- Aims an infrared sensor at the floor just outside a robot's base, to find stair edges. Datum: on the chassis's top face, 24 mm over the floor; -y is outward.
- Chassis: 5 mm steel with a window 16 mm wide, from y = -8 to 20, and M3 threads at (±18, 2).
- Sensor: ears 44 by 12 mm with holes 36 mm apart for 2.9 mm thread-forming screws. Under them a 14 mm nose, 3 mm long; above them a 26 by 16 mm body.
- It must look outward at 53 degrees from plumb and meet the floor about 25 mm outside the datum. Its 18 degree cone must pass the window untouched.
- Load: only the 8 g sensor and driving shocks.
- 800 a year.

The angle is the whole task. In sheet metal it would rest on a bend, and every slanted hole would need its own set-up. Sintered PA12 prints seat, holes and beam way together, without a tool.

The piece is a wedge 46 mm wide and 16 mm high, with its sloping back as the sensor's seat. From there the beam meets the floor 25 mm outside the datum. A 16 mm channel cut along the beam gives the 14 mm nose 1 mm each side, and turns the wedge into an arch with a land under each ear.

Two 2.3 mm pilot holes, 8.5 mm deep and square to the seat, take the sensor's screws. In front, a 2 mm foot has 3.4 mm holes over the chassis's threads. Nothing overhangs them, so a driver reaches them from above.

The part in CadQuery (millimetres):

```python
"""Drop sensor holder. An arch that aims its sensor outward through the window in the chassis. Its origin lies in the window, and -y is outward."""

import math

import cadquery as cq

PILOT = 2.3
CLEAR = {2.5: 2.9, 3: 3.4, 4: 4.5, 5: 5.5, 6: 6.6}
CHASSIS_T = 5
DROP_WINDOW, DROP_SLANT, DROP_SEAT, DROP_EARS, DROP_FEET, DROP_FOOT = 16, 53, 16, [(-18, 0), (18, 0)], [(-18, 2), (18, 2)], 2  # degrees from plumb; the seat's distance from the window
DROP_BACK = 3

slant = math.radians(DROP_SLANT)
DROP_AIM = cq.Plane(
    origin=(0, DROP_BACK + DROP_SEAT * math.sin(slant), -CHASSIS_T / 2 + DROP_SEAT * math.cos(slant)),
    xDir=(1, 0, 0),
    normal=(0, math.sin(slant), math.cos(slant)),
)  # the sensor on its holder

low, high, back = [DROP_AIM.toWorldCoords((0, y, z)).toTuple()[1:] for y, z in ((7, 0), (-11.5, 0), (-11.5, -3.5))]
part = (
    cq.Workplane("YZ")
    .polyline([(-2.5, 0), (low[0], 0), low, high, back, (back[0], DROP_FOOT), (-2.5, DROP_FOOT)])
    .close()
    .extrude(23, both=True)
)

window = (
    cq.Workplane(DROP_AIM)
    .workplane(offset=1)
    .center(0, DROP_WINDOW / 4)
    .rect(DROP_WINDOW, 1.5 * DROP_WINDOW)
    .extrude(-(2 * DROP_SEAT + 1))
)
ears = cq.Workplane(DROP_AIM).pushPoints(DROP_EARS).circle(PILOT / 2).extrude(-8.5)
feet = cq.Workplane("XY").pushPoints(DROP_FEET).circle(CLEAR[3] / 2).extrude(DROP_FOOT)

result = part.cut(window).cut(ears).cut(feet)
```
